- Bottom board of a floor-standing bathroom cabinet. It ties the two side panels together and closes the case under the lower drawer.
- Datum: the wall, and the cabinet's middle.
- Side panels: 15 mm thick, inner faces 280 mm each side of the middle, running from the wall to 425 mm.
- A plinth 18 mm thick stands under the panel, 372 to 390 mm from the wall. Its top rear edge is rounded to 5 mm, so it touches the underside only from 377 mm. A back board 15 mm thick stands on top, against the wall.
- The lower drawer's front starts 426 mm from the wall. Its lower edge is level with the panel's underside.
- The runners hang on the sides, their lowest point 47 mm above that underside. No drawer load reaches the panel.
- It must keep the case square while its sides carry about 30 kg of cabinet, the basin and tap, 150 N in each drawer and 1000 N on the basin.
- Steam and occasional spills.
- 3,000 a year.

The panel is a spacer and a brace, not a shelf, so a plain board is enough. I use 15 mm moisture-resistant MDF, 560 × 425 mm, which fills the space between the sides and reaches their front edges. It weighs 3.57 litres × 0.75 = 2.7 kg.

It is cut on the panel saw, bored in a jig and lacquered against spills.

Each end has three holes for 6 × 30 mm glued dowels, 160 mm apart. The outer two are 320 mm apart, so they hold the corner square over most of the depth. The holes are 20 mm deep. That lets 19 mm of dowel sit in the panel and only 11 mm in the side, whose 15 mm thickness allows no more than a shallow hole. Centred in the edge, each hole leaves 4.5 mm of board above and below.

The plinth and back board are glued to plain faces, so those need no machining. Wood glue does not hold on lacquer, though, so the joints are masked before lacquering: both ends, the rear 14 mm of the top, and a strip 378 to 389 mm from the wall on the underside. The two strips lie inside their joints, so no bare MDF is left open to steam.

The model, in FreeCAD:

```python
"""Floor panel. The origin is the board's middle; the wall is at y = +212.5 and z is up."""

import FreeCAD as App
import Part
from FreeCAD import Vector

BOARD = 15
CASE_W = 590
CASE_D = 425
INNER_W = CASE_W - 2 * BOARD
DOWEL_D, DOWEL_L, DOWEL_IN_FACE = 6, 30, 11
EDGE_DEPTH = DOWEL_L - DOWEL_IN_FACE + 1
FLOOR_DOWELS = (-160, 0, 160)

depth = CASE_D
height = BOARD

board = Part.makeBox(
    INNER_W, depth, height, Vector(-INNER_W / 2, -depth / 2, -height / 2)
)
for way in (-1, 1):
    # Flat-bottomed holes that start at the points.
    holes = [
        Part.makeCylinder(
            DOWEL_D / 2, EDGE_DEPTH, Vector(way * INNER_W / 2, y, 0), Vector(-way, 0, 0)
        )
        for y in FLOOR_DOWELS
    ]
    board = board.cut(holes)

result = board
Part.show(result)
```
